Under the battery of a small quadcopter there has to be a soft seat that stops the pack from creeping and keeps it off the screws in the main plate. The datum is the middle of the main plate's top face, with y pointing aft.

- The pack is 23 mm wide, and its full section runs from y = -26 to y = 39. Guides beside it stand 24 mm apart.
- Six countersunk M2 screws lie under the pack, at (±6.5, ±22) and (0, ±18). A 1.3 mm hex key must reach them with the seat in place.
- The seat may raise the pack by 2 mm at most.
- A rubber band over the pack holds it down with 16 N. Allow for another 19 N down on the pack in a hard landing.
- It must stay on the plate when the pack is changed.
- 400 a year.

Grip and a little cushioning are all this needs, so a flat piece of rubber will do. I cut it from self-adhesive EPDM sheet, 1.5 mm thick, with a numerically controlled cutter; at 400 a year a punch is not worth making. The adhesive keeps it on the plate when the pack is lifted out.

It measures 22 x 64 mm, just inside the pack's sides and 1 mm clear of the guides on each side. Even if only half of that area bears, the landing load and the band together give (19 + 16) / 704 = 0.05 MPa, which hardly dents it. Rounded corners of 1.5 mm are less likely to lift.

Six holes of 2.5 mm sit over the screws. They pass a 1.3 mm key but not the screw heads, so the rubber still covers most of each head and the pack never touches steel.

The model, in build123d:

```python
"""Battery pad. Its origin is in the middle of its underside, 7.5 mm aft of the middle of the main plate."""

from math import cos, radians, sin
from build123d import *

SIDES = (-1, 1)
STACK_SQUARE = 25.5
POST_X, POST_Y = 6.5, 22
LINK_Y = 39
LINK_SCREW = (9.7, 10.5)
PAD_W, PAD_L, PAD_T, PAD_Y, KEY_HOLE = 22, 64, 1.5, 7.5, 2.5  # keeps the battery off the screws


def polar(radius, angle):
    return radius * cos(radians(angle)), radius * sin(radians(angle))


def both(x, y):
    return [(side * x, y) for side in SIDES]


def diamond(square):
    return [polar(square * cos(radians(45)), angle) for angle in (0, 90, 180, 270)]


POSTS = both(POST_X, -POST_Y) + both(POST_X, POST_Y)
LINK_SCREWS = both(LINK_SCREW[0], LINK_Y + LINK_SCREW[1])
SUNK_SCREWS = POSTS + diamond(STACK_SQUARE) + LINK_SCREWS

with BuildPart() as pad:
    with BuildSketch():
        RectangleRounded(PAD_W, PAD_L, 1.5)
    extrude(amount=PAD_T)
    with Locations(*((x, y - PAD_Y) for x, y in SUNK_SCREWS if abs(x) < PAD_W / 2 and abs(y - PAD_Y) < PAD_L / 2)):
        Hole(KEY_HOLE / 2)  # a key reaches each screw

result = pad.part
```
